This is the fixed half of a drone's outrunner motor, standing on a 7 mm arm whose top face is z = 0. Four M3 × 12 screws come up through the arm on a 19 mm circle. It must carry a wound stator with a 14.04 mm bore from z = 8 to 23, whose coils hang down to z = 6, and two 5 × 11 × 5 mm bearings for the shaft, the upper one ending at z = 23.5; a 38 mm steel ring spins round the stator with its lower edge at z = 8, and three 2.8 mm leads leave sideways along the arm. The rotor pulls up with 38 N and the stator reacts 0.64 N m, in dusty air, and 20,000 pieces are wanted each year.

Stator and bearings must share one axis, since the gap to the spinning magnets is small. A turned piece gives that, so I make a 14 mm tube with the stator bonded outside and the bearings pressed inside. In 6061-T6 it also leads the coils' heat to the arm.

The bearing seats are 10.99 mm, with a 9.6 mm bore between them. That leaves a 0.7 mm shoulder for each outer ring, and the lower one takes the 38 N lift. A 15.6 mm step at z = 8 sets the stator's height. The bond sees 0.64 / 0.007 = 91 N over 660 mm², or 0.14 MPa.

The foot is 36 mm across and 5 mm thick, which keeps it 1 mm under the coils and gives the screws 5 mm of thread. Milling four gaps leaves legs 8 mm wide on the screw diagonals. Air enters there, and the leads leave through one gap. The legs' upturned ends stop 0.6 mm below the ring.

CAD program (CadQuery, mm):

```python
"""Motor base. Four legs with upturned ends round a tube that holds the bearings inside and the stator outside."""

import math
import cadquery as cq

MOTOR_CIRCLE = 19
MOTOR_PITCH = MOTOR_CIRCLE / math.sqrt(2)
BASE_D, BASE_FLOOR, BASE_RIM_H, BASE_RIM_T, LEG_W, LEG_FILLET = 36, 5, 7.4, 1.5, 8, 7.2
TUBE_D, TUBE_H, TUBE_BORE, SEAT_D = 14, 23.5, 9.6, 15.6
BEARING = (5, 7.1, 7.15, 11, 5)  # 685: bore, inner ring, outer ring's bore, outside, width
BEARING_Z, BEARING_SEAT = (1.5, TUBE_H - BEARING[4]), BEARING[3] - 0.01
STATOR_Z = 8


def turned(profile):
    """The half section (radius, z) of a round piece, revolved about z."""
    return cq.Workplane("XZ").polyline(profile).close().revolve(360, (0, 0, 0), (0, 1, 0))


def leg_gap():
    """The wedge between two legs, on +x, with its inner corner rounded."""
    x = LEG_W / math.sqrt(2)
    t = LEG_FILLET / math.sqrt(2)
    return (
        cq.Workplane("XY")
        .moveTo(x + t, -t)
        .threePointArc((x + LEG_FILLET * (math.sqrt(2) - 1), 0), (x + t, t))
        .lineTo(x + BASE_D, BASE_D)
        .lineTo(x + BASE_D, -BASE_D)
        .close()
        .extrude(BASE_RIM_H)
    )


r, seat, low, high = BASE_D / 2, BEARING_SEAT / 2, BEARING_Z[0] + BEARING[4], BEARING_Z[1]
part = turned([(seat + 0.3, 0), (r, 0), (r, BASE_RIM_H), (r - BASE_RIM_T, BASE_RIM_H), (r - BASE_RIM_T, BASE_FLOOR), (SEAT_D / 2, BASE_FLOOR),
               (SEAT_D / 2, STATOR_Z), (TUBE_D / 2, STATOR_Z), (TUBE_D / 2, TUBE_H - 0.4), (TUBE_D / 2 - 0.4, TUBE_H), (seat + 0.3, TUBE_H),
               (seat, TUBE_H - 0.3), (seat, high), (TUBE_BORE / 2, high), (TUBE_BORE / 2, low), (seat, low), (seat, 0.3)])
for k in range(4):
    part = part.cut(leg_gap().rotate((0, 0, 0), (0, 0, 1), 90 * k))
part = part.cut(cq.Workplane("XY").rarray(MOTOR_PITCH, MOTOR_PITCH, 2, 2).circle(3 / 2).extrude(BASE_FLOOR))

result = part
```
